Behind a robot's elbow, the middle one of three wrist motors must stand with its flange 16 mm behind a 12 mm mounting plate, in line with the plate's 70 mm bore. The piece between them also carries the hollow belt pulley that turns round the motor's coupling. From the plate's rear face, the pulley's bearings are 45 x 58 x 7 mm at 17 to 24 mm forward and 40 x 52 x 7 mm at 3 to 10 mm rearward, with a body of up to 45 mm between them; the belt pulls with about 230 N at peak, 36.5 mm forward. The motor has a 70 mm pilot, 3 mm long, and four M5 screws on 90 mm that reach into the plate. Neighbouring motors leave a radius of 56 mm. Dry room, 1,000 a year.

Plate bore, motor pilot and both bearings share one axis, so one turned piece holds them all. I choose aluminium 6061-T6: the belt's 230 N become 230 x 43 / 27 = 370 N on the front bearing, which is little for a ring with 5.5 mm of wall.

Outside, a 69.96 mm spigot fills the plate's bore and a nose of 69 mm reaches 24 mm forward. A flange of 104 mm, 16 mm thick, sets the motor back. It takes in the four 5.5 mm screw holes and stays 4 mm clear of the neighbouring motors.

Inside, the front bearing lies against a shoulder at 17 mm. The rear seat is longer than its bearing, from 2.7 to 12 mm behind the face, so that bearing can find its own place and the two do not strain each other. Between them a 49 mm bore clears the pulley. The rear recess, 70 mm wide and 4 mm deep, takes the motor's pilot.

The part in CadQuery (millimetres):

```python
"""Motor spacer."""

import cadquery as cq

CLEAR = {5: 5.5}  # ISO 273
LEAD = 0.5  # lead-in chamfer
SLIP = 0.04

WRIST_MOTOR_PILOT = 70
WRIST_MOTOR_PCD = 90
MOTOR_PLATE = 12
SPACER = 16
START = -24

# radii
END = (WRIST_MOTOR_PILOT - 1) / 2
SPIGOT = (WRIST_MOTOR_PILOT - SLIP) / 2
FLANGE = 104 / 2
PILOT = WRIST_MOTOR_PILOT / 2

# sections (r, z), from the lower end up
OUTSIDE = [
    (END - LEAD, START), (END, START + LEAD), (END, -MOTOR_PLATE),
    (SPIGOT, -MOTOR_PLATE), (SPIGOT, 0),
    (FLANGE - LEAD, 0), (FLANGE, LEAD), (FLANGE, SPACER - LEAD), (FLANGE - LEAD, SPACER),
]
INSIDE = [
    (29 + LEAD, START), (29, START + LEAD), (29, -17),
    (27.5 + LEAD, -17), (27.5, -17 + LEAD), (27.5, -15),
    (24.5 + LEAD, -15), (24.5, -15 + LEAD), (24.5, 2.7 - LEAD), (24.5 + LEAD, 2.7),
    (26, 2.7), (26, SPACER - 4 - LEAD), (26 + LEAD, SPACER - 4),
    (PILOT, SPACER - 4), (PILOT, SPACER - LEAD), (PILOT + LEAD, SPACER),
]

result = (
    cq.Workplane("XZ")
    .polyline(OUTSIDE + INSIDE[::-1])
    .close()
    .revolve(360, (0, 0), (0, 1))
    .faces(">Z")
    .workplane(origin=(0, 0, SPACER))
    .polarArray(WRIST_MOTOR_PCD / 2, 45, 360, 4)
    .hole(CLEAR[5])
)
```
